It links a ball-screw slider to the solenoid that strikes a syringe's rod. Datum: the syringe's axis, and the slider's middle height.

- Slider: face at x 7.5, 22.94 wide, centred at y 34; M3 threads 18 apart in y, 20 in z. Its rail beside it, from y 14 to 54, reaches x 2.5.
- Solenoid, 25 square, on top at z 21: pilot 16 × 7.2 long; M3 threads at (−8.5, −8.5), (8.5, 8.5), reached from below.
- Ball bush 12 × 22 for the 5 mm spindle. Above it an anvil: flange 15 × 1.5, spigot 12.05 × 3.5.
- A striker, 9 × 4, plays between anvil and pilot by 0.3, which must be measurable when assembled.
- A switch flag on the face x 12.5: M2.5, y −8, z −5.
- Room: x ±18, y from −13.5.
- Load: 68 N along the axis; blows of up to 7.5 mJ, from the solenoid's 25 N over the 0.3 mm of play.

1,000 a year.

Rod, bush, anvil and solenoid must share one axis, so all their seats are one stepped bore, cut from above in a single set-up in 6061 bar. It is 12.02 mm for the bush and the pressed anvil, then 16.05 mm for the pilot. The wider bore is 13 mm deep: 1.5 of flange, 4 of striker, 7.2 of pilot and the 0.3 mm of play. A 10 × 7 mm window lets a feeler gauge in to check it.

The body is 25 × 26 × 40 mm. An arm 31 mm high reaches to the slider and laps its sides 2 mm deep, with 0.06 mm of play in all, so the bracket locates itself. Over the slider the arm is 5 mm thick. Through the nearer screw holes 68 N at 25 mm bends it with 68 × 25 / 470 = 3.6 MPa. A blow peaks higher, but the arm's give limits it. Between the body and those holes the arm is 7 mm thick, and its bending gives (25³ − 13³) / (3 × 69,000 × 17,400) = 3.7 × 10⁻⁶ mm/N at the syringe's axis. If that alone took up the 7.5 mJ, the peak would be √(2 × 7.5 / (3.7 × 10⁻⁶)) = 2,000 N, and the stress 2,000 × 25 / 470 = 106 MPa; 6061-T6 yields at 276 MPa. The arm's twist and the solenoid's mass make the real peak lower.

The solenoid's screws are sunk 20 mm from below, so M3 × 25 screws reach its threads. The slider's screw heads are sunk 3 mm.

CAD program (OpenSCAD, mm):

```openscad
// Bracket. Sits astride the actuator's slider, and holds ball bush, anvil and solenoid in one stepped bore.
//
// Here z = 0 is the bracket's underside, 19 below the slider's middle; x and y count from the syringe's axis.

$fn = 96;
eps = 0.01;

PITCH = 0.45;  // M2.5
CLEAR = 3.4;  // M3
CBORE = 6;  // M3
LEAD_IN = 0.4;  // chamfer at the mouth of a seat
FIT = 0.02;  // the bush's seat is reamed this much over, to take retaining compound
SCREW_Y = 34;
RAIL_FACE = 7.5;
SLIDER_W = 23;
SIDES = [-1, 1];
SLIDER_HOLES = [for (s = SIDES, t = SIDES) [t * 9, s * 10]];
BRACKET_W = 25;
BRACKET_D = 26;
BRACKET_H = 40;
BRACKET_MID = 19;
BRACKET_ARM = 15.5;  // half the arm's height
BRACKET_REGISTER = 2;  // how far the arm reaches round the slider
WINDOW_W = 10;  // for a feeler gauge
WINDOW_Z = 27;
WINDOW_H = 7;
BUSH_D = 12;
BUSH_Z = 1;
SOLENOID_PILOT = 16;
SOLENOID_SCREWS = [for (s = SIDES) [s * 8.5, s * 8.5]];
SOLENOID_SUNK = 20;
LOW_FLAG_SCREW = [-8, 14];

half = BRACKET_W / 2;

// A hole down from z = 0, with a lead-in chamfer where something is pressed in.
module bore(d, depth, lead = 0) {
    translate([0, 0, -depth])
        cylinder(d = d, h = depth + eps);
    if (lead > 0)
        translate([0, 0, -lead])
            cylinder(r1 = d / 2, r2 = d / 2 + lead + eps, h = lead + eps);
}

// Blind threads, drilled three pitches deeper.
module tapped(d, pitch, depth) {
    bore(d, depth);
    bore(d - pitch, depth + 3 * pitch);
}

module counterbored(sink, through) {
    bore(CBORE, sink);
    bore(CLEAR, through + eps);
}

// Places its children on the right face, at [y, z].
module on_right(p) {
    translate([half, p[0], p[1]])
        rotate([0, 90, 0])
            children();
}

// A rectangle, by its edges.
module span(u0, u1, v0, v1, r = 0) {
    if (r > 0)
        offset(r = r)
            span(u0 + r, u1 - r, v0 + r, v1 - r);
    else
        translate([u0, v0])
            square([u1 - u0, v1 - v0]);
}

module block(x0, x1, y0, y1, z0, z1) {
    translate([x0, y0, z0])
        cube([x1 - x0, y1 - y0, z1 - z0]);
}

module side() {
    difference() {
        offset(r = -3.2) offset(delta = 3.2) {
            span(-BRACKET_D / 2, BRACKET_D / 2, 0, BRACKET_H);
            span(0, SCREW_Y + SLIDER_W / 2 + 4, BRACKET_MID - BRACKET_ARM, BRACKET_MID + BRACKET_ARM);
        }
        span(-WINDOW_W / 2, WINDOW_W / 2, WINDOW_Z, WINDOW_Z + WINDOW_H, 2.2);
    }
}

module bracket() {
    difference() {
        translate([-half, 0, 0])
            rotate([90, 0, 90])
                linear_extrude(height = BRACKET_W)
                    side();

        // the slider's room, and its seat in the arm
        block(-half - eps, RAIL_FACE - BRACKET_REGISTER, BRACKET_D / 2, 2 * SCREW_Y, -eps, BRACKET_H + eps);
        block(-half - eps, RAIL_FACE, SCREW_Y - SLIDER_W / 2, SCREW_Y + SLIDER_W / 2, -eps, BRACKET_H + eps);
        for (p = SLIDER_HOLES)
            on_right(p + [SCREW_Y, BRACKET_MID])
                counterbored(3, half - RAIL_FACE);

        // the stepped bore: solenoid, bush, and the way out below
        translate([0, 0, BRACKET_H])
            bore(SOLENOID_PILOT + 0.05, BRACKET_H - WINDOW_Z, LEAD_IN);
        translate([0, 0, WINDOW_Z])
            bore(BUSH_D + FIT, WINDOW_Z - BUSH_Z);
        rotate([180, 0, 0])
            bore(BUSH_D - 3, BUSH_Z + eps);

        for (p = SOLENOID_SCREWS)
            translate(p)
                rotate([180, 0, 0])
                    counterbored(SOLENOID_SUNK, BRACKET_H);

        on_right(LOW_FLAG_SCREW)
            tapped(2.5, PITCH, 5.5);
    }
}

bracket();
```
